- Keeps a hot exhaust from scorching the laminate deck above it on a drone.
- Datum: the deck's underside, at the middle of its rear edge; x forward, y left, in mm. Beyond y = ±88 the deck runs on behind this edge, to x = −126.
- Silencer: 40 mm across, along x from −14 to 62 at y = 68, axis 49.5 below the deck. Its tail pipe, 12 mm across at x = 0, reaches y = 117.
- Exhaust pipe: 19 mm across, at the same height; runs forward at y = 0 and turns back at x = 113.
- Supports: four spacers, 15 mm long with M3 threads, at (10, −14), (10, 70), (96, 0) and (96, 116).
- Two screw heads on the silencer's stay reach x = −11 at y = 28, one of them 15.5 below the deck. The exhaust swings on springs: leave 8 mm round it.
- 60 a year.

A single bright sheet with air on both sides reflects the heat and lets the rest blow away. I use 1 mm aluminium 5052-H32, laser-cut and left bare, because paint or dark anodising would absorb more heat.

The sheet is 138 × 152 mm. It reaches 8 mm behind the deck's edge, 17 mm beyond the pipe's bend and 9 mm beyond the tail pipe, so no part of the deck looks straight down on the exhaust. Beyond y = 88 the deck runs on behind the sheet, but only the tail pipe lies under it there, and the sheet reaches about 2 mm behind that. The deck further back sees the tail pipe and the silencer at a slant, from over 30 mm. It hangs 15 mm under the deck, which leaves 13.5 mm above the silencer.

The stay's upper screw is level with the sheet. A straight rear edge would come within 3 mm of its head. A notch 8 mm deep and 40 mm wide opens that to 11 mm in front of the head and just over 8 mm at its side, enough for the swing.

Four 3.4 mm holes take the M3 screws. The outer corners are rounded to 12 mm. The sheet needs no bends.

CAD program (CadQuery, mm):

```python
"""Heat shield. Bright, with air on both sides, between the exhaust and the deck.

The brief's x = 0, the deck's rear edge, is x = -196 here; y is the same. z = 0 is the sheet's underside, 16 below the deck's.
"""

import cadquery as cq

CLEAR = {2: 2.4, 2.5: 2.9, 3: 3.4, 4: 4.5, 5: 5.5, 6: 6.6}  # clearance holes
HANGER_T = 6
CASE_Y = 25
STAY_Y = CASE_Y + HANGER_T / 2
SHIELD = [(-204, -26), (-66, -26), (-66, 126), (-204, 126)]
SHIELD_T = 1
SHIELD_POSTS = [(-186, -14), (-186, 70), (-100, 0), (-100, 116)]
SHIELD_NOTCH, SHIELD_NOTCH_Y = (8, 40), STAY_Y + 10  # depth and width: room for the stay and its screws as the engine rocks on its isolators

notch = (
    cq.Workplane("XY")
    .center(SHIELD[0][0], SHIELD_NOTCH_Y)
    .rect(2 * SHIELD_NOTCH[0], SHIELD_NOTCH[1])
    .extrude(SHIELD_T)
    .edges("|Z")
    .fillet(4)
)

notch_mouth = cq.selectors.BoxSelector(
    (SHIELD[0][0] - 1, SHIELD_NOTCH_Y - SHIELD_NOTCH[1] / 2 - 1, -1),
    (SHIELD[0][0] + 1, SHIELD_NOTCH_Y + SHIELD_NOTCH[1] / 2 + 1, SHIELD_T + 1),
)

shield = (
    cq.Workplane("XY")
    .polyline(SHIELD)
    .close()
    .extrude(SHIELD_T)
    .edges("|Z")
    .fillet(12)
    .cut(notch)
    .edges("|Z")
    .edges(notch_mouth)
    .fillet(2)
    .faces(">Z")
    .workplane(origin=(0, 0, 0))
    .pushPoints(SHIELD_POSTS)
    .hole(CLEAR[3])
)

result = shield
```
